- Covers the electronics at one end of a drone against rain and sun; 150 a year.
- Datum: fuselage centre at deck height; x across, y toward this end, z up.
- The deck ends at x = ±199 and y = 352. Battery packs lift out up to y = 208.5.
- M4 threads in the deck: (±189, 218) and (±45, 342).
- Screw heads, 7.6 mm wide and 2.2 mm high, stand at (±189.5, 249), (±189.5, 273.5), (±192.7, 295.6), (±164.9, 336), (±133.5, 342.5) and (±111.5, 342.5). All others lie 20 mm or more inside the deck's edges.
- Under it: an autopilot, 100 x 50 x 40 mm, centred at (0, 250), and two satellite antennas, 22 mm across, at (±156, 229), reaching z = 35. Their leads run to the middle.
- The antennas must receive through it.

Radio must pass and sunlight must not embrittle the cover, so it is ASA. For 150 a year a vacuum-forming tool is enough, and every wall slopes to leave it: the skirt comes in 4 mm over 20 mm, the back leans 4° and the turrets taper 10°.

The skin is 2 mm. It rises in three steps, which stiffen it and follow the contents: low over the deck's edge, and 50 mm high outside over the autopilot. Two round turrets make room for the antennas. A duct leads from each toward the middle, so no lead crosses the outside.

The flat rim starts at y = 210, clear of the packs. It has four 4.5 mm screw holes, and twelve 9 mm holes trimmed round the heads near the edge so that it lies flat. The other heads sit under the raised part.

The model, in CadQuery:

```python
"""Hood A."""

from math import atan2, cos, degrees, dist, radians, sin, sqrt, tan
import cadquery as cq

HALF_WIDTH, HALF_LENGTH = 199, 352
BEAM_WIDTH = 36
BEAM_X, BEAM_Y = HALF_WIDTH - BEAM_WIDTH / 2, HALF_LENGTH - BEAM_WIDTH / 2
SCREW_ROW = 8.5
BULKHEAD_X, BULKHEAD_Y, STANDOFF_X, STANDOFF_Y = 111.5, 249, 133.5, 273.5
CLEAR = {3: 3.4, 4: 4.5, 5: 5.5, 6: 6.6}  # clearance holes
CORNER_X, CORNER_Y, STUB_ANGLE = 166, 307, 34.5
BLOCK_SCREW_U, BLOCK_SCREW_V = 15.5, 24.5
BAY_Y = 118
HANGER = 1.5
HANGER_INSIDE = 181
HOOD_WALL, HOOD_EDGE_R, HOOD_PLAN_R, HOOD_CORNER_R = 2, 3, 10, 12
HOOD_START = BAY_Y + HANGER_INSIDE / 2 + HANGER
HOOD_BACK, HOOD_BACK_DRAFT, HOOD_BACK_R = HOOD_START + HOOD_WALL + 1, 4, 1.5
HOOD_SKIRT = ([(178, 100), (178, 294.5), (153, 331)], 20, 4)
HOOD_TIERS = [HOOD_SKIRT, ([(122.5, 120), (122.5, 283), (96, 321)], 12, 11)]
CROWN = ([(77.5, 210.5), (77.5, 250), (54, 305)], 16, 17)  # a third tier on hood A
TURRET, TURRET_R, TURRET_HEIGHT, TURRET_DRAFT, DUCT_R, DUCT_Z, DUCT_END_X = (156, 229), 16, 20, 10, 13, 16, 105
HOOD_SCREWS, HOOD_HEAD_HOLE = [(189, 218), (45, 342)], 9


def polar(origin, length, angle):
    return origin[0] + length * cos(radians(angle)), origin[1] + length * sin(radians(angle))


def heading(a, b):
    return degrees(atan2(b[1] - a[1], b[0] - a[0]))


def crossing(a, angle_a, b, angle_b):
    """Where two lines meet."""
    return polar(a, dist(a, b) * sin(radians(angle_b - heading(a, b))) / sin(radians(angle_b - angle_a)), angle_a)


def on_stub(u, v):
    """A point of the corner as x, y of the fuselage."""
    return polar(polar((CORNER_X, CORNER_Y), u, STUB_ANGLE), v, STUB_ANGLE + 90)


def both_sides(half):
    """A closed outline from its half at +x."""
    return half + [(-x, y) for x, y in half[::-1]]


def outline(points, radius):
    """A sketch through points, with every corner rounded."""
    return cq.Sketch().polygon(points + points[:1]).vertices().fillet(radius).reset()


LONG_BEAM_SCREWS = [(BEAM_X + SCREW_ROW, STANDOFF_Y), *[(BEAM_X + side * SCREW_ROW, BULKHEAD_Y) for side in (1, -1)]]
END_BEAM_SCREWS = [(STANDOFF_X, BEAM_Y + SCREW_ROW), *[(BULKHEAD_X, BEAM_Y + side * SCREW_ROW) for side in (1, -1)]]


def grown(points, by):
    """A counter-clockwise polygon with every side moved outward."""
    sides = [(polar(a, by, heading(a, b) - 90), heading(a, b)) for a, b in zip(points, points[1:] + points[:1])]
    return [crossing(*before, *after) for before, after in zip(sides[-1:] + sides, sides)]


def hood_tier(half, height, inset, level, wall):
    """One step of a hood, its foot sunk into the step below."""
    plan, lean = both_sides(half), wall * tan(atan2(height, inset) / 2)
    sunk = wall + (HOOD_EDGE_R if level else 0)
    foot, top = [
        outline(grown(plan, by), HOOD_PLAN_R + wall).moved(cq.Location((0, 0, z)))
        for z, by in ((level + wall - sunk, lean + sunk * inset / height), (level + wall + height, lean - inset))
    ]
    return (
        cq.Workplane("XY")
        .placeSketch(foot, top)
        .loft(ruled=True)
        .faces(">Z").edges()
        .fillet(HOOD_EDGE_R + wall)
    )


def hood_form(wall=0):
    """The room under a hood, or with wall the body that its skin encloses."""
    form = cq.Workplane("XY")
    level = 0
    for half, height, inset in HOOD_TIERS:
        form = form.union(hood_tier(half, height, inset, level, wall))
        level += height
    outward = cq.Vector(0, -cos(radians(HOOD_BACK_DRAFT)), sin(radians(HOOD_BACK_DRAFT)))
    back = cq.Plane(origin=cq.Vector(0, HOOD_BACK, 0) + outward * wall, xDir=(1, 0, 0), normal=outward)
    behind = cq.Workplane(back).rect(2 * HALF_LENGTH, 2 * HALF_LENGTH).extrude(HALF_LENGTH)
    form = form.cut(behind).faces("<Y").edges("not <Z").fillet(HOOD_BACK_R + wall)
    form = form.union(hood_tier(*CROWN, level, wall))
    for side in (-1, 1):
        form = form.union(antenna_turret(side, wall))
    return form.cut(behind)


def antenna_turret(side, wall):
    """Seat for a positioning antenna, with the duct that takes its lead inboard."""
    foot = HOOD_SKIRT[1] - HOOD_EDGE_R
    top = HOOD_SKIRT[1] + TURRET_HEIGHT + wall
    base_r = TURRET_R + wall + HOOD_EDGE_R * tan(radians(TURRET_DRAFT))
    top_r = base_r - (top - foot) * tan(radians(TURRET_DRAFT))
    cone = cq.Solid.makeCone(base_r, top_r, top - foot, cq.Vector(side * TURRET[0], TURRET[1], foot))
    turret = cq.Workplane(obj=cone).edges(">Z").fillet(HOOD_EDGE_R + wall)
    duct_r = DUCT_R + wall
    half_chord = sqrt(duct_r**2 - (foot - DUCT_Z) ** 2)
    duct = (
        cq.Workplane("YZ", origin=(side * TURRET[0], 0, 0))
        .moveTo(TURRET[1] + half_chord, foot)
        .threePointArc((TURRET[1], DUCT_Z + duct_r), (TURRET[1] - half_chord, foot))
        .close()
        .extrude(-side * (TURRET[0] - DUCT_END_X))
    )
    return turret.union(duct)


def hood_rim():
    return (
        cq.Workplane("XY", origin=(0, HOOD_START, 0))
        .box(2 * HALF_WIDTH, HALF_LENGTH - HOOD_START, HOOD_WALL, centered=(True, False, False))
        .edges("|Z and <Y").fillet(3)
        .edges("|Z and >Y").fillet(HOOD_CORNER_R)
    )


HOOD_HOLES = {CLEAR[4]: both_sides(HOOD_SCREWS),
              HOOD_HEAD_HOLE: both_sides(LONG_BEAM_SCREWS[:2] + END_BEAM_SCREWS[:2] + [on_stub(BLOCK_SCREW_U, v * BLOCK_SCREW_V) for v in (-1, 1)])}

part = hood_rim().union(hood_form(HOOD_WALL)).cut(hood_form())
for d, points in HOOD_HOLES.items():
    part = part.cut(cq.Workplane("XY").pushPoints(points).circle(d / 2).extrude(HOOD_WALL))

result = part
```
